An ultrasonic transducer sits in a plastic nozzle, and needs a closure behind it that holds it on its seat and carries its earth return. Distances run down from the transducer's bare metal back face, which is 14.5 mm across with an 8 mm piezo disc, 0.18 mm thick, at its centre.

The nozzle's bore is 15 mm wide to 5 mm, then threaded M16x1 to its end at 14 mm. A coaxial feed-through screws in from below, with an M10x1 thread 8 mm long and a 7 mm body above it. Its shoulder must seat at 24 mm for its sprung pin to touch the disc, and its shell is the earth. Once assembled, the nozzle is lowered through a 20 mm bore, closure first. Water at 0.3 bar on the transducer's 12 mm collar pushes down with 3.4 N; the space behind is dry. The run is 40 a year, for use at 15 to 30 °C.

The current returns through this part, from the transducer's back face to the feed-through's shell, so it must be bare metal. Stainless 303 conducts without a coating, where anodised aluminium would insulate. It also turns and threads cleanly, and is passivated.

Its upper end is a 14 mm spigot with a 9 mm bore. The ring between them presses on the transducer's back, outside the disc, which it clears by 0.5 mm all round. The water's 3.4 N is little for an M16x1 thread that engages over 6 mm.

The lower rim begins 18 mm down, 4 mm below the nozzle's end. The cap therefore tightens on the transducer and never on the plastic. At 19 mm across, the rim still passes through the 20 mm bore.

From end to end the cap measures 24 mm, which sets the reach of the sprung pin. The M10x1 thread is 10 mm deep, so the feed-through's 8 mm seats on its shoulder first.

CAD program (build123d, mm):

```python
"""Nose cap. Presses the transducer on its seat, grounds it, and takes the coaxial feed-through; its rim is knurled, which the model leaves out.
z points up from the nozzle's upper end, so the transducer's back face lies at z = -66."""

from build123d import *

CUT = Mode.SUBTRACT
NOSE_L = 80
GUIDE_END = -66
CAP_END = -NOSE_L - 10
CAP_THREAD = 10


def rods(d, places, length, mode=Mode.ADD):
    with Locations(*places):
        Cylinder(d / 2, length, align=(Align.CENTER, Align.CENTER, Align.MIN), mode=mode)


def holes(d, places, depth=15):
    rods(d, places, depth, CUT)


def turned(*profile):
    """Revolves (diameter, z) points about z."""
    with BuildSketch(Plane.XZ) as half:
        Polygon(*[(d / 2, z) for d, z in profile], align=None)
    revolve(half.sketch, Axis.Z)


with BuildPart() as part:
    turned((9, GUIDE_END), (14, GUIDE_END), (14, -NOSE_L + 7), (16, -NOSE_L + 6), (16, -NOSE_L - 1), (14, -NOSE_L - 1), (14, -NOSE_L - 4), (19, -NOSE_L - 4), (19, CAP_END), (9, CAP_END))
    holes(10, [Pos(Z=CAP_END)], CAP_THREAD)  # M10x1

result = part.part
```
